The joint low on each side of a walking aid is a round casting, open on its outer face. This part closes it and hides the bolts. Measure from the joint's centre, outward from the casting's middle plane, with y up the frame tube.

- The casting's rim is a flat ring 15 mm out, 72 mm inside and 78 mm outside. At the lower rear it is cut off straight, 29 mm from the centre, where the leg's tube enters; the tube's flank lies only 12 mm out. Above that a screw boss, flush with the ring, bulges to 41 mm from the centre.
- Inside it lies a 3.5 mm web, whose outer face is 1.75 mm out. It has two 3.4 mm holes at x = ±8.5, y = −27, reached only from the inboard side.
- Two bolt heads, 9.5 mm wide, reach 17.8 mm out. They sit near y = 4 and y = 25, up to 3.5 mm off centre. The other side of the walker mirrors them.
- Nothing may show on the outer face.
- Outdoor use, rain, and knocks against door frames.
- 4,000 a year, one shape for both sides.

The cover carries no working load, so black ABS is enough, and at 4,000 a year a mould pays. It is a shallow dish, 80 mm across at the rim, which overlaps the casting's rim by 1 mm and hides the seam, except at the rear. There the screw boss stands 1 mm proud of the cover, and over the leg's tube a gap stays open, 3 mm at the tube's middle and wider toward its edges. Rain that gets in seeps out at the bottom, since the seam has no seal. Walls and face are 2.5 mm thick. The inside stands 23.5 mm out and clears the bolt heads by 5.7 mm.

Two bosses, about 6 mm thick, reach down to the web. Tapping screws of 2.9 mm come through it from inboard, so the face stays plain. The bosses' 2.5 mm holes end level with the face's inside; 0.5 mm shallower, they would leave 3 mm of solid plastic behind them. Even so, the bosses' walls are 2 mm thick there, 80% of the face, where about 60% (1.5 mm) is the usual limit, and two faint sink marks could show outside. So each boss has a groove round its foot, 1 mm wide and 1 mm deep in the face's inside. What sinks is the thick spot where wall and face meet, measured by the largest circle that fits into its section. Without a groove that is 2.5 + 2² / (4 × 2.5) = 2.9 mm across, and with walls at the limit 2.5 + 1.5² / (4 × 2.5) = 2.7 mm. The groove brings it down to the same 2.7 mm. The face is still 1.5 mm thick under the groove, whose corners are rounded by 0.3 mm, since knocks could start cracks at sharp ones. The outer face needs a fine grain. A 3.5 mm radius on the outer edge turns knocks aside. The bosses are symmetric about the tube's axis and the dish clears the heads everywhere, so one cover fits both sides. Draft is 1.5° on the wall.

The model, in CadQuery:

```python
"""Lower cover."""

import math
import cadquery as cq

JOINT_HALF = 15
COVER_D = 80
COVER_FACE = 26
COVER_SCREWS = [(-8.5, -27), (8.5, -27)]
GROOVE_FLOOR = COVER_FACE - 1.5  # of the grooves round the bosses' feet, which keep sink marks off the face


def tan(angle):
    return math.tan(math.radians(angle))


def rod(d, start, end, places=((0, 0),), draft=0.5):
    """Drafted rods, d wide at the start and narrowing towards the end."""
    height = abs(end - start)
    direction = cq.Vector(0, 0, 1 if end > start else -1)
    solid = cq.Solid.makeCone(d / 2, d / 2 - height * tan(draft), height, cq.Vector(0, 0, 0), direction)
    return (
        cq.Workplane("XY", origin=(0, 0, start))
        .pushPoints(list(places))
        .eachpoint(lambda loc: solid.moved(loc), True)
    )


outside = rod(COVER_D, JOINT_HALF, COVER_FACE, draft=1.5).faces(">Z").edges().fillet(3.5)
inside = rod(COVER_D - 5, JOINT_HALF, COVER_FACE - 2.5, draft=1.5).faces(">Z").edges().fillet(1.5)

cover = (
    outside.cut(inside)
    # the bosses fill its middle and leave the groove
    .cut(rod(8.2, COVER_FACE - 2.5, GROOVE_FLOOR, COVER_SCREWS, 1))
    .union(rod(6.2, GROOVE_FLOOR + 0.1, 1.75, COVER_SCREWS, 0.5))
)
cover = cover.edges(
    cq.selectors.BoxSelector(
        (-COVER_D, -COVER_D, GROOVE_FLOOR - 0.01), (COVER_D, COVER_D, GROOVE_FLOOR + 0.01)
    )
).fillet(0.3)
cover = cover.cut(rod(2.5, 1.75, COVER_FACE - 2.5, COVER_SCREWS, 0.6))

result = cover
```
